Cover the front of a robot's shoulder joint. Datum: the joint's centre, X forward, Y outward, Z up.

- A rear half shell meets this one at X 0. Its edge is at Y ±48 by the joint and narrows to ±41 at Z −99.5, where the upper arm's cover begins 1 mm below.
- The rear shell offers two screw seats at Y ±30, Z −72. Their floors are 2 mm thick and end at X 18; the screws are 2.9 × 9.5 mm tapping screws from behind.
- Inside, the arm's link reaches X 51, and a cable bends over it to X 54.
- The trunk's yoke, 68 mm high and reaching X 33, enters from the inner side. As the arm moves, it swings past this shell from 20 degrees below that side to 120 degrees above.
- Room in front: to X 65.
- Painted, and knocked now and then in use.
- 300 a year, and 300 mirrored.

A light, painted cover that takes knocks suits PC-ABS, moulded with a 2 mm wall. The two halves part at X 0, so the sides lean in by 1.5 degrees from there and the shell leaves the tool straight forward.

The body is 57 mm deep, which leaves 55 mm inside: only 1 mm over the cable. A flat round cap in front of the joint, 76 mm across, raises the outside to 60 mm and the room to 58, so the cable has 4 mm.

The yoke needs a way in from the inner side, over the top and part of the way down the outer side. This opening reaches X 36, 3 mm past the yoke, and goes lower on the inner side, where the arm swings inward.

Two bosses 5.8 mm across reach back to X 18 and meet the rear shell's seats. Their 2.45 mm holes take the tapping screws, so no screw shows in front.

CAD program (build123d, mm):

```python
"""Front shoulder shell."""

import math
from bisect import bisect
from functools import cache
from itertools import accumulate
from build123d import *

CLEAR = {2: 2.4, 2.5: 2.9, 3: 3.4, 4: 4.5, 5: 5.5, 6: 6.6, 8: 9}
ANKLE_MOTORS = {"upper": (30, -114, -1), "lower": (30, -202, 1)}
X, Y, Z = Vector(1, 0, 0), Vector(0, 1, 0), Vector(0, 0, 1)
WALL = 2
DRAFT, BOSS_DRAFT, PIN_DRAFT = 1.5, 1, 0.6  # degrees
WAYS = {"x": X, "y": Y, "z": Z}


def spot(axis, level, u, v):
    """The point (u, v) of a sketch across that axis: (y, z), (x, z) or (x, y)."""
    return Vector({"x": (level, u, v), "y": (u, level, v), "z": (u, v, level)}[axis])


def across(axis, level):
    return {"x": Plane.YZ.offset(level), "y": Plane.XZ.offset(-level), "z": Plane.XY.offset(level)}[axis]


def grid(us, vs):
    return [(u, v) for u in us for v in vs]


def both(*values):
    return [way * value for value in values for way in (1, -1)]


def outline(*corners):
    """A polygon through corners (u, v), rounded where a corner has a radius (u, v, r)."""
    points, runs = [Vector(*c[:2]) for c in corners], []
    for k, (corner, point) in enumerate(zip(corners, points)):
        a, b = (points[k - 1] - point).normalized(), (points[(k + 1) % len(points)] - point).normalized()
        r, half = corner[2] if len(corner) > 2 else 0, math.radians(a.get_angle(b)) / 2
        runs.append((point + a * (r / math.tan(half)), point + (a + b).normalized() * (r / math.sin(half) - r), point + b * (r / math.tan(half))) if r else (point,))
    return closed(runs)


def closed(runs):
    """The face within points and three-point arcs, joined by straight lines."""
    edges = []
    for run, following in zip(runs, runs[1:] + runs[:1]):
        if len(run) == 3:
            edges.append(Edge.make_three_point_arc(*run))
        if (run[-1] - following[0]).length > 1e-6:
            edges.append(Edge.make_line(run[-1], following[0]))
    return Face(Wire(edges))


def prism(sketch, axis, start, end):
    return Solid.extrude(across(axis, start) * sketch, WAYS[axis] * (end - start))


def spun(*points, at=(0, 0, 0), way=Z):
    """The solid of revolution of a profile of (diameter, height)."""
    profile = Plane.XZ * outline(*[(p[0] / 2, *p[1:]) for p in points])
    return Plane(at, z_dir=way) * Solid.revolve(profile, 360, Axis.Z)


def bores(profile, axis, start, end, spots):
    """Cuts a profile of (diameter, depth) at each spot, from start toward end."""
    way = WAYS[axis] * math.copysign(1, end - start)
    add([spun((0, 0), *profile, (0, profile[-1][1]), at=spot(axis, start, *s), way=way) for s in spots], mode=Mode.SUBTRACT)


def section(x, y0, y1, z0, z1, n, mid, slope, side):
    """The outline across X at x: y0 to y1 wide at height mid, z0 to z1 high. n: 2 an ellipse, 3 full, 6 nearly square; (above, below) if they differ. Both halves lean in from mid by slope, the draft."""
    y, half, edges = (y0 + y1) / 2, (y1 - y0) / 2, []
    for high, power in zip((z1 - mid, z0 - mid), n if isinstance(n, tuple) else (n, n)):
        if abs(high) < 1e-6:
            edges.append(Edge.make_line((x, y1, mid), (x, y0, mid)))
            continue
        lean = min(slope * abs(high), 0.6 * half)
        turns = [k * math.pi / 400 for k in range(401)]
        rise = [abs(math.sin(t)) ** (2 / power) if 0 < k < 400 else 0 for k, t in enumerate(turns)]
        fine = [(x, y + (half - lean * r) * math.copysign(abs(math.cos(t)) ** (2 / power), math.cos(t)), mid + high * r) for t, r in zip(turns, rise)]
        run = [0, *accumulate(map(math.dist, fine, fine[1:]))]
        spots = [(bisect(run, s := run[-1] * k / 12) - 1, s) for k in range(1, 12)]
        points = [Vector(fine[0]), *(Vector(fine[i]) + (Vector(fine[i + 1]) - fine[i]) * ((s - run[i]) / (run[i + 1] - run[i])) for i, s in spots), Vector(fine[-1])]
        ways = [Vector(0, -lean, way * high).normalized() * (run[-1] / 12) for way in (1, -1)]
        edges.append(Edge.make_spline(points, ways, parameters=list(range(13)), scale=False))
    return Wire([edges[side < 0], Edge.make_line((x, y0, mid), (x, y1, mid))] if side else edges)


def rounded(s, depth, how):
    """Rows that close the end s over depth: a "dome", a barrel about "y" or "z" (which narrows at its tip, for draft), or "flat" with an edge of that radius."""
    x, y0, y1, z0, z1, n, mid = s
    y, out = (y0 + y1) / 2, []
    for f in (0.08, 0.12, 0.2, 0.3, 0.4, 0.5, 0.6, 0.7, 0.8, 0.87, 0.93, 0.97, 0.99, 1):
        fy, fz = {"dome": (f, f), "y": (1, f), "z": (f, 1 - (1 - f) ** 4 * 1.3), "flat": (1, 1)}[how]
        edge = abs(depth) * (1 - f) * (how == "flat")
        out.append((x + depth * (1 - math.sqrt(1 - f * f)), y + (y0 - y) * fy + edge, y + (y1 - y) * fy - edge, mid + (z0 - mid) * fz + edge, mid + (z1 - mid) * fz - edge, n, mid))
    return out


def even(rows):
    """Rows at even steps, on curves that pass through the given ones and never overshoot them: a loft through uneven sections bulges."""
    flat = [(*r[:5], *(r[5] if isinstance(r[5], tuple) else (r[5], r[5])), r[6]) for r in rows]
    steps = [math.hypot(b[0] - a[0], max(abs(v - u) for u, v in zip(a[1:5], b[1:5]))) for a, b in zip(flat, flat[1:])]
    rates = [[(v - u) / h for u, v in zip(a, b)] for a, b, h in zip(flat, flat[1:], steps)]
    slopes = [rates[0], *([2 * p * q / (p + q) if p * q > 0 else 0 for p, q in zip(a, b)] for a, b in zip(rates, rates[1:])), rates[-1]]
    out, count = [], min(max(round(sum(steps) / 15), 20), 40)
    for i in range(count):
        s, k = i * sum(steps) / (count - 1), 0
        while k < len(steps) - 1 and s > steps[k]:
            s, k = s - steps[k], k + 1
        t, h = s / steps[k], steps[k]
        r = [(1 + 2 * t) * (1 - t) ** 2 * a + t * (1 - t) ** 2 * h * p + t * t * (3 - 2 * t) * b + t * t * (t - 1) * h * q for a, b, p, q in zip(flat[k], flat[k + 1], slopes[k], slopes[k + 1])]
        out.append((*r[:5], (r[5], r[6]), r[7]))
    return out


def laid(rows, wall, start, end, past):
    rows = [(*r[:5], r[5] if len(r) > 5 else 2.5, r[6] if len(r) > 6 else (r[3] + r[4]) / 2) for r in rows]
    if wall:
        slope = lambda k, i: (rows[min(k + 1, len(rows) - 1)][i] - rows[max(k - 1, 0)][i]) / (rows[min(k + 1, len(rows) - 1)][0] - rows[max(k - 1, 0)][0])
        rows = [(r[0], *(r[i] + wall * math.hypot(1, slope(k, i)) * (1 if i % 2 else -1) for i in range(1, 5)), *r[5:]) for k, r in enumerate(rows)]
    for way, how in ((1, start), (-1, end)):
        first, rest = (rows[0], rows[1:]) if way > 0 else (rows[-1], rows[-2::-1])
        first = (first[0] + way * (wall if how else -past * bool(wall)), *first[1:])
        rows = ((rounded(first, way * max(how[0] - wall, 1), how[1]) if how else [first]) + rest)[::way]
    return even(rows)


def body(rows, wall=0.0, start=None, end=None, side=0, past=1.0, draft=1.5, at=Plane.XY):
    """A smooth solid along X through rows (x, y0, y1, z0, z1, n, mid); n and mid may be left off; mid = z0 (a flat bottom) is for solid bodies with square or dome ends only.
    start, end: (depth, "dome", "y", "z" or "flat") closes that end inside the first or last x, round or with an edge radius, and the next row lies further in than depth; None cuts it square and leaves it open.
    With wall: the room inside, which runs past an open end. side: 1 or -1 gives only what lies above or below mid; a room then reaches 1 past it, so that a half shell is the one less the other. at: where X, Y and Z lie."""
    rows = [(*r[:6], r[6] - side * bool(wall)) for r in laid(rows, wall, start, end, past)]
    near = [(rows[max(k - 1, 0)], rows[min(k + 1, len(rows) - 1)]) for k in range(len(rows))]
    steep = [min(math.hypot(1, max(abs(b[1] - a[1]), abs(b[2] - a[2])) / (b[0] - a[0])), 4) for a, b in near]
    return Solid.make_loft([at * section(*r, math.tan(math.radians(draft)) * s, side) for r, s in zip(rows, steep)])


SHIN_PARTING = ANKLE_MOTORS["upper"][0]
FORK_REAR = -29
SHOULDER_SCREWS = grid(both(13), [-72])
SKINS = {
    "trunk": ("x", None, None, [(z, back, front, -half, half, n) for z, back, front, half, n in (
        (96, -108, 110, 112, 3.6), (130, -116, 116, 120, 3.6), (200, -126, 119, 135, 3.6), (300, -135, 124, 152, 3.3), (380, -140, 130, 163, 3), (420, -141, 133, 174, 2.7),
        (455, -141, 134, 192, 2.4), (500, -139, 130, 205, 2.2), (540, -133, 118, 204, 2.2), (565, -122, 104, 195, 2.3), (585, -107, 88, 175, 2.4), (602, -89, 69, 148, 2.5),
        (615, -70, 49, 122, 2.5), (624, -54, 31, 96, 2.4), (630, -42, 18, 70, 2.3))]),
    "shoulder": ("x", None, (48, "z"), [(-99.5, -41, 41, -41, 41, 2), (-78, -44, 44, -42, 43, 2.1), (-48, -54, 54, -45, 47, 2.9), (-18, -57, 57, -48, 48, 4), (48, -57, 57, -48, 48, 4.5)]),
    "upper arm": ("y", (43, "z"), None, [(-327, -23, 63, -36.5, 36.5, 6), (-262, -32, 58, -36.5, 36.5, 6), (-236, -42, 47, -37, 37, 5), (-216, -44, 44, -41, 41, 3), (-190, -45, 45, -45, 45, 2.3),
                                         (-150, -43.5, 43.5, -43.5, 43.5, 2.1), (-100.5, -41.5, 41.5, -41.5, 41.5, 2)]),
    "forearm": ("y", None, (48, "z"), [(-124.5, -57, 17, -37, 37, 2.3), (-88, -59, 21, -42.5, 42.5, 2.5), (-50, -59, 32, -52, 52, 3.1), (-18, -54, 42, -54.5, 54.5, 3.8), (48, -48, 46, -54.5, 54.5, 4.5)]),
    "wrist": ("x", None, None, [(-90, -32, 32, -34, 34, 3), (-61, -35, 35, -36.5, 36.5, 3), (-30, -36.5, 36.5, -37, 37, 2.5), (-0.5, -37, 37, -37, 37, 2.3)]),
    "shin": ("x", None, None, [(z, -20, front, -half, half, n, SHIN_PARTING) for z, front, half, n in ((-278, 47, 31, 4.5), (-250, 64, 32, 4), (-205, 83, 35, 3.5), (-118, 85, 35, 3.5), (-75, 73, 33, 3.5), (-42, 53, 30, 3.5))]),
    "head": ("x", None, None, [(z, back, front, -half, half, (n, 2.3), mid) for z, back, front, half, n, mid in (
        (-42, 20, 82, 16, 2.6, 60), (-35, -10, 92, 31, 3, 60), (-20, -45, 101, 47, 3.4, 60), (5, -70, 112, 61, 3.6, 60), (45, -85, 125, 77, 3.6, 60), (90, -90, 134, 87, 3.6, 60), (128, -90, 137, 88, 3.4, 57),
        (155, -82, 128, 84, 3, 48), (178, -58, 109, 72, 2.7, 38), (194, -34, 89, 58, 2.5, 33), (206, -10, 66, 39, 2.3, 29), (211, 7, 49, 22, 2.3, 28), (212.5, 19, 37, 9, 2.3, 28))]),
}
JOINT_CAPS = {"shoulder": (60, 76), "forearm": (56.5, 70)}  # height and diameter
SHELL_JOINS = {  # level: spots at which the wells of one half shell reach across to the short bosses of the other
    "shoulder": {18: grid(both(30), [-72])}, "upper arm": {-15: [(-34, -176), (-35, -214), (34, -176)]}, "elbow": {20: [(-27, -243), (33, -212)]}, "forearm": {21: [(-48, -54)], 12: [(10, -106)]}}
WELL, WELL_BORE, PILOT_BOSS, PILOT_HOLE = 8.6, 6.2, 5.8, 2.45


@cache
def skin(name, wall=0, side=0):
    """The outer body of a link; with wall the room inside it, with side one half."""
    split, start, end, rows = SKINS[name]
    rows = [(z, *((-y1, -y0, x0, x1) if split == "x" else (x0, x1, y0, y1)), n, *(mid or [0])) for z, x0, x1, y0, y1, n, *mid in rows]
    if name == "head" and wall:
        rows = [*rows[1:-3], (rows[-3][0] - wall, *rows[-3][1:])]
    return body(rows, wall, start, end, side, draft=DRAFT * (name != "head"), at=Plane((0, 0, 0), Z, WAYS[split]))


def posts(d, axis, start, end, spots, draft=0):
    """Round posts, which grow toward their end by the draft."""
    length = abs(end - start)
    profile = [(0, 0), (d, 0), (d + 2 * length * math.tan(math.radians(draft)), length), (0, length)]
    return [spun(*profile, at=spot(axis, start, *s), way=WAYS[axis] * (end - start)) for s in spots]


def hollow(room, *bosses):
    """Takes the room out, but for the bosses that stand in it."""
    add(room.cut(*bosses) if bosses else room, mode=Mode.SUBTRACT)


def well_bosses(axis, level, out, spots, length=90):
    return posts(WELL, axis, level, level + out * length, spots, BOSS_DRAFT)


def joint_bosses(name, axis, side):
    """Where two half shells are screwed together: wells on one, cored bosses for the tapping screws on the other."""
    bosses = []
    for level, spots in SHELL_JOINS[name].items():
        if level * side < 0:
            bosses += well_bosses(axis, level, side, spots)
        else:
            bosses += [boss - hole for boss, hole in zip(posts(PILOT_BOSS, axis, level, side * 60, spots, BOSS_DRAFT), posts(PILOT_HOLE, axis, level, side * 60, spots, -PIN_DRAFT))]
    return bosses


def long_wells(axis, side, levels):
    """Those of the wells, given as level: spots, that stand out past the parting."""
    for level, spots in levels.items():
        if level * side < 0:
            add(well_bosses(axis, level, side, spots, abs(level)))
            wells(axis, level, side, spots)


def wells(axis, level, out, spots, depth=90):
    """Recesses for screws that clamp a floor of one wall onto that level."""
    mouth = WELL_BORE + 2 * (depth - WALL) * math.tan(math.radians(BOSS_DRAFT))
    bores([(CLEAR[3], 0), (CLEAR[3], WALL), (WELL_BORE, WALL), (mouth, depth)], axis, level, level + out, spots)


def arch(half, v0, v1, r=0):
    """An opening in two half shells, widest where they part."""
    spread = half * math.tan(math.radians(2 * DRAFT))
    return outline((-half, v0, r), (0, v0 - spread), (half, v0, r), (half, v1, r), (0, v1 + spread), (-half, v1, r))


def joint_cap(name, side, wall=0):
    """The flat disc over a joint; with wall, the room under it."""
    top, d = JOINT_CAPS[name]
    profile = [(0, top - 20), (d + 5 - 3 * wall, top - 20), (d + 1 - 2 * wall, top - wall)] if wall else [(0, top - 14), (d + 6, top - 14), (d + 3, top - 1.5), (d, top)]
    return spun(*profile, (0, top - wall), way=WAYS[SKINS[name][0]] * side)


def shoulder_notches():
    """For the yoke, as the arm is raised and lowered."""
    return [prism(arch(36, -20, 120, 10), "y", 5, 120), prism(arch(36, -61, 120, 10), "y", -120, 5)]


side = 1

with BuildPart() as shell:
    add([skin("shoulder", 0, side), joint_cap("shoulder", side)])
    hollow(skin("shoulder", WALL, side), *joint_bosses("shoulder", "x", side), *well_bosses("x", FORK_REAR, -1, SHOULDER_SCREWS * (side < 0)))
    add([joint_cap("shoulder", side, WALL), *shoulder_notches()], mode=Mode.SUBTRACT)
    long_wells("x", side, SHELL_JOINS["shoulder"])
    if side < 0:
        wells("x", FORK_REAR, -1, SHOULDER_SCREWS)

result = shell.part
```
